A wing slides onto a drone's body and must lock by itself, then come free at the press of a finger from below. This part does the locking; we need 48 a year, two per aircraft.

Datum: the wing pin's axis, with x aft and y up. The pin is 5.95 across, with a cone nose and a groove 3 wide and 3.6 in diameter. The part moves up and down in a slot in the body, 2.5 wide, from x -17.4 to 17.4 and up to y 6. Two springs, 5 across, stand at x ±14; they bear on it at y -6 and press it down with 2.5 N each. A fixed 2 mm dowel at (7.4, -2) must keep it in when the wing is off. To be reached, it has to extend to y -14. It may lift 2 mm.

A knock can pull the 1.3 kg wing outward at 10 g, or 130 N.

All the working edges lie in one plane, so this is a flat plate, laser-cut from 2 mm stainless 304 and tumbled. It has 0.5 mm of play in the slot and 1 mm in the groove.

The 8 mm hole is centred 2.2 mm below the pin's axis. Its top edge then rests on the groove's floor and overlaps the pin by 1.2 mm. The overlap is a crescent of about 5.6 mm², so 130 N presses on it with 23 MPa. Lifted by 2 mm, the hole clears the pin by 0.8 mm. The cone nose lifts it in the same way as the wing slides home.

Shoulders at y -6 carry the springs, and a peg 2.4 mm wide and 3 mm high centres each one. A slot 2.5 mm wide round the dowel allows the full stroke and little more. The button is 14 mm wide with 3 mm corners for the finger.

CAD program (CadQuery, mm):

```python
"""Lock plate. Origin on the wing pin's axis, x aft, y up. Its button stands out under the wing root."""

import cadquery as cq

GROOVE_D = 3.6
LATCH_T = 2
LATCH_HOLE = 8
LATCH_TRAVEL = 2
LATCH_HALF, LATCH_TOP, LATCH_BOTTOM, LATCH_BUTTON, LATCH_DOWEL = 17, 4, -9, -14, (7.4, -2)  # from the pin's axis
SPRING_Y = 14
SPRING_SEAT = -6
SPRING_D = 5

cheek = SPRING_Y - SPRING_D / 2 - 0.7
peg = [(SPRING_Y + 1.2, SPRING_SEAT), (SPRING_Y + 1.2, SPRING_SEAT + 3), (SPRING_Y - 1.2, SPRING_SEAT + 3), (SPRING_Y - 1.2, SPRING_SEAT)]
half = [(7, LATCH_BUTTON), (7, LATCH_BOTTOM), (LATCH_HALF, LATCH_BOTTOM), (LATCH_HALF, SPRING_SEAT), *peg, (cheek, SPRING_SEAT), (cheek, LATCH_TOP)]
plate = (
    cq.Workplane("XY")
    .polyline(half + [(-x, y) for x, y in half[::-1]])
    .close()
    .moveTo(0, (GROOVE_D - LATCH_HOLE) / 2)
    .circle(LATCH_HOLE / 2)
    .moveTo(LATCH_DOWEL[0], LATCH_DOWEL[1] - LATCH_TRAVEL / 2)  # the dowel keeps it in when the wing is off
    .slot2D(LATCH_TRAVEL + 0.6 + 2.5, 2.5, 90)
    .extrude(LATCH_T / 2, both=True)
    .edges("|Z")
    .edges("<Y")
    .fillet(3)
)

result = plate
```
